An omni wheel carries fifteen small free rollers round its rim. Their pins lie in an open channel in the hub's outer face. This part closes that face and keeps the pins in.

Datum: wheel axis and outer hub face; angles from one roller.
- Hub face: radius 28 mm.
- Rollers: every 24°, 3.9 mm wide, 10 mm across, with tyres to 11.5 mm. Their axes are at radius 24.75 mm, 1.3 mm below the face, so they stand out through this part and must turn freely.
- Pins: 2.5 mm across and 10 mm long, tangent to the rim, centred on the rollers.
- Hub threads: three M3 at radius 15.8 mm, at 60°, 180° and 300°.
- A screwdriver reaches the axle through an 8 mm centre hole.
- Room: 5 mm outward from the face; radius 28.5 mm, for the carpet.
- Load: a sideways knock of 30 N on one roller.
- Indoor use, frequent collisions.
- 24 a year.

Everything this part does can be done by a flat plate, so it is laser-cut from 2.5 mm 6061 sheet, deburred and anodised.

Fifteen slots, open at the rim, let the rollers through. They are 4.8 mm wide, which leaves 0.45 mm on each side of a roller. The land between two slots covers the last 2.6 mm of each pin, and that is what holds it.

The slots' round ends are centred at radius 20.3 mm, where the land is narrowest at 3.6 mm. A 30 N knock puts 15 N on each pin end, 5.1 mm from that root along the land. This gives about 20 MPa, so 2.5 mm is ample and leaves half the room for screw heads.

Three 3.4 mm holes match the hub's threads and fall midway between rollers, where the plate is whole. The 8 mm eye keeps the axle's slot within reach.

The model, in CadQuery:

```python
"""Wheel cover."""

import cadquery as cq

CLEARANCE = {2: 2.2, 2.5: 2.7, 3: 3.4}
ROLLERS = 15
FIRST_ROLLER = -90
HUB_R = 28
HUB_EYE = 8
SLOT_END_R = 20.3
WHEEL_COVER_T, COVER_SLOT_W = 2.5, 4.8
COVER_SCREW_R, COVER_SCREW_AT = 15.8, FIRST_ROLLER + 60


def roller_slots(width):
    return (
        cq.Workplane("XY")
        .polarArray(SLOT_END_R + HUB_R / 4, FIRST_ROLLER, 360, ROLLERS)
        .slot2D(HUB_R / 2 + width, width)
        .extrude(WHEEL_COVER_T)
    )


cover = (
    cq.Workplane("XY")
    .circle(HUB_R)
    .circle(HUB_EYE / 2)
    .polarArray(COVER_SCREW_R, COVER_SCREW_AT, 360, 3)
    .circle(CLEARANCE[3] / 2)
    .extrude(WHEEL_COVER_T)
    .cut(roller_slots(COVER_SLOT_W))
)

result = cover
```
